- Sits between a circuit board and a battery in a small quadcopter. It shields the board's pressure sensor from draught and light, and keeps the battery pressed against the pad above it.
- Datum: the board's top face, at the sensor's centre.
- Sensor: needs a clear circle of at least 4 mm and must still feel the air pressure in the housing.
- Board: free of other parts over a 12 mm square round the sensor.
- Battery: flat underside at 3 mm, 13 mm wide. It may swell down by 0.5 mm with age.
- Load: the 5.3 g battery bears down with about 2 N in a hard landing.
- 100,000 a year, for indoor use.

The sensor has to feel slow pressure changes but no gusts, which suits open-cell foam: air seeps through it, while draught and light are held off. It is die cut from strip with adhesive on one face, and sticks to the board.

The strip is 4 mm thick. In the 3 mm gap it is squeezed by a quarter, so it always pushes the battery upward. If the battery swells by 0.5 mm the squeeze rises to about 38 %, and the foam can still give.

An 11 mm square with a 4.6 mm hole clears the sensor and leaves about 3 mm of foam at the narrowest place. Its face is about 103 mm², so a 2 N landing adds only 0.02 MPa. The corners have a 1 mm radius.

CAD program (FreeCAD, mm):

```python
"""Barometer foam. An open-cell collar round the barometer: it keeps draught and light off it, and presses the cell on its pad."""

import FreeCAD as App
import Part
from FreeCAD import Vector

FOAM_W = 11
FOAM_T = 4
FOAM_HOLE = 4.6
PAD_CORNER = 1

foam = Part.makeBox(FOAM_W, FOAM_W, FOAM_T, Vector(-FOAM_W / 2, -FOAM_W / 2, 0))
upright = [e for e in foam.Edges if abs(e.CenterOfMass.z - FOAM_T / 2) < 1e-6]
foam = foam.makeFillet(PAD_CORNER, upright)
foam = foam.cut(Part.makeCylinder(FOAM_HOLE / 2, FOAM_T + 2, Vector(0, 0, -1)))

result = foam
Part.show(result)
```
